Rain and spray must stay out of a drone's electronics bay, where a plastic canopy closes on a flat-topped rim.

- The rim follows an outline with corners, in one quarter, at (138, 32), (120, 56), (97, 103.3), (43, 134.5) and (0, 141) mm from the centre, mirrored about both axes. Its outer edge lies 6.5 mm inside that outline, and it is 3.2 mm wide.
- A rib in the canopy, 1.4 mm wide, runs above the middle of the rim and stops 1.1 mm short of it when the canopy is screwed down.
- Six small screws press the canopy down, so the seal must be soft.
- Air up to 40 °C, sun, crop chemicals; the canopy is opened for service and closed again.
- One per aircraft.

The joint is flat, so a flat ring will do, and cut from sheet in one piece it has no splice to leak. A steel-rule die cuts it.

I choose silicone because it is soft and recovers well after long squeezing, which matters if the canopy is to be opened and closed again. Sheet of 1.5 mm in the 1.1 mm gap is squeezed by 0.4 mm, or 27%. The rib is only 1.4 mm wide, so it presses a narrow line and asks little of the six screws.

The ring is 3.6 mm wide, 0.2 mm over the rim on either side, so the rib still meets rubber if the ring is laid a little off. Its corners are rounded, 4 mm outside and 3 mm inside. It needs no holes.

The model, in CadQuery:

```python
"""Canopy gasket."""

import cadquery as cq

Z = cq.Vector(0, 0, 1)
SHELL_R = 138
SHELL_END = 141
SHELL_PLAN = [(SHELL_R, 32), (120, 56), (97, 103.3), (43, 134.5), (0, SHELL_END)]
BODY_INSET = 6.5
BODY_RIM = 3.2
GASKET_T = 1.5


def both_sides(half):
    """A closed outline from its right half."""
    return half + [(-x, y) for x, y in reversed(half) if x]


def all_round(quarter):
    """A closed outline from its first quarter."""
    return both_sides([(x, -y) for x, y in reversed(quarter)] + quarter)


def inset_points(points, by):
    """The corners of an anticlockwise outline whose sides are moved inward."""
    corners, moved = [cq.Vector(*p) for p in points], []
    for a, b, c in zip(corners[-1:] + corners, corners, corners[1:] + corners):
        m, n = Z.cross(b - a).normalized(), Z.cross(c - b).normalized()
        moved.append((b + (m + n) * (by / (1 + m.dot(n)))).toTuple()[:2])
    return moved


def pad(points, z0, z1, corner):
    """An outline drawn from z0 to z1, with its corners rounded."""
    return (
        cq.Workplane("XY")
        .workplane(offset=z0)
        .polyline(points)
        .close()
        .extrude(z1 - z0)
        .edges("|Z")
        .fillet(corner)
    )


def shell_plan(inset):
    return inset_points(all_round(SHELL_PLAN), inset)


gasket = pad(shell_plan(BODY_INSET - 0.2), 0, GASKET_T, 4).cut(
    pad(shell_plan(BODY_INSET + BODY_RIM + 0.2), 0, GASKET_T, 3)
)

result = gasket
```
